- In a drone arm's hinge, this part turns with the arm and rides over a fixed cam, so that the arm is driven onto a stop at either end of its 119° swing.
- Datum: hinge axis, z up from the arm's underside.
- Below: fixed cam, floor at z 0.8, with two opposite hills 0.9 high, 68° flat on top, with 29° ramps, inside a 7.4 recess. The hills' middle lies halfway between the stops.
- Above: spring, 7.0 outside, 1.0 wire, resting at z 3.2 with 42 N, rising to 57 N over the hill.
- Through the middle: a pin, 3.6 across.
- Around: the arm's bore, 7.3, with four keyways at 90°, about 2.2 wide and 8.8 across, up to z 4.9. With the arm halfway between its stops, one pair of them lies in line with the hills.
- At the stops the motor pulls with up to 36 N mm.
- 80,000 a year, greased.

Small teeth slide under 57 N, so the part is hardened steel. Metal injection moulding forms teeth, keys and bore together, which pays at 80,000 a year.

Two opposite teeth, 0.9 mm high with 12° flat tops and 29° ramps, match the hills. At each stop a tooth still stands on its ramp, 0.3 mm short of the floor, so the spring goes on pushing the arm home. Without friction that gives 42 x 0.9 / 0.506 rad = 75 N mm, twice the motor's pull.

The body is a disc 7.2 mm across and 1.2 mm thick, whose top is the spring's seat. Four keys, 8.6 mm across, take the torque into the arm and leave the cam free to rise by 0.6 mm. The two in line with the teeth are 2.6 mm wide, the other two 2.1 mm. The bore is 3.75 mm, so the pin guides it loosely and the keys do the work.

With four keys alike, the cam would also fit a quarter turn wrong. At each stop the teeth would then stand 30.5° from a hill's middle, on the flat, which reaches to 34°, and only friction would hold the arm against the motor: it could fold in flight. The wide keys prevent this, since they don't enter a 2.2 mm keyway.

The arm's designer is asked to widen two opposite keyways to about 2.7 mm: the pair that lies in line with the hills when the arm is halfway between its stops. The other pair stays at 2.2 mm. Without that change this cam doesn't go into the arm at all.

The part in CadQuery (millimetres):

```python
"""Sliding cam."""

import math
import cadquery as cq

HOUSING_BORE = 7.2
HINGE_SEAT = (8.8, 2.0)
KEY_W, WIDE_KEY_W = 2.1, 2.6  # the wide pair, in line with the teeth, keeps the cam from going in a quarter turn wrong
KEY_PLAY = 0.1
PIN_D = 3.6
PIN_PLAY = 0.1
CAM_FLOOR, CAM_LIFT, CAM_PRELOAD, CAM_RAMP, CAM_TRACK = 0.8, 0.9, 0.3, 29, (2.1, 3.55)  # the ramps rise at 32 degrees
TOOTH_TOP = 12
SLIDER_Z, SLIDER_T = CAM_FLOOR + CAM_PRELOAD + CAM_LIFT, 1.2


def polar(radius, degrees):
    return radius * math.cos(math.radians(degrees)), radius * math.sin(math.radians(degrees))


def keys(width, wide, across, z, height):
    """Four keys or keyways, as a cross; the wide pair lies along x, as the teeth do."""
    base = cq.Workplane("XY", origin=(0, 0, z))
    return (
        base.rect(across, wide).extrude(height)
        .union(base.rect(width, across).extrude(height, combine=False))
        .intersect(base.circle(across / 2).extrude(height, combine=False))
    )


def lobes(top_angle, z0, z1, outer):
    """Two opposite lobes of a face cam, from their foot at z0 to their flat top at z1."""
    def sector(half, z):
        corners = [polar(1.5, -half), polar(5, -half), (9, 0), polar(5, half), polar(1.5, half), (0.4, 0)]
        return cq.Wire.makePolygon([cq.Vector(x, y, z) for x, y in corners], close=True)

    steps = [k / 3 for k in range(4)]
    lobe = cq.Workplane(obj=cq.Solid.makeLoft(
        [sector(top_angle / 2 + CAM_RAMP * (1 - s), z0 + (z1 - z0) * s) for s in steps]
    ))
    track = (
        cq.Workplane("XY", origin=(0, 0, min(z0, z1) - 1))
        .circle(outer).circle(CAM_TRACK[0])
        .extrude(abs(z1 - z0) + 2)
    )
    tooth = lobe.intersect(track)
    return tooth, tooth.rotate((0, 0, 0), (0, 0, 1), 180)


cam = (
    cq.Workplane("XY", origin=(0, 0, SLIDER_Z))
    .circle(HOUSING_BORE / 2)
    .extrude(SLIDER_T)
    .union(keys(KEY_W, WIDE_KEY_W, HINGE_SEAT[0] - 2 * KEY_PLAY, SLIDER_Z, SLIDER_T))
)
for tooth in lobes(TOOTH_TOP, SLIDER_Z, SLIDER_Z - CAM_LIFT, CAM_TRACK[1]):
    cam = cam.union(tooth)
cam = cam.cut(
    cq.Workplane("XY", origin=(0, 0, SLIDER_Z))
    .circle((PIN_D + 1.5 * PIN_PLAY) / 2)
    .extrude(SLIDER_T)
)

result = cam
```
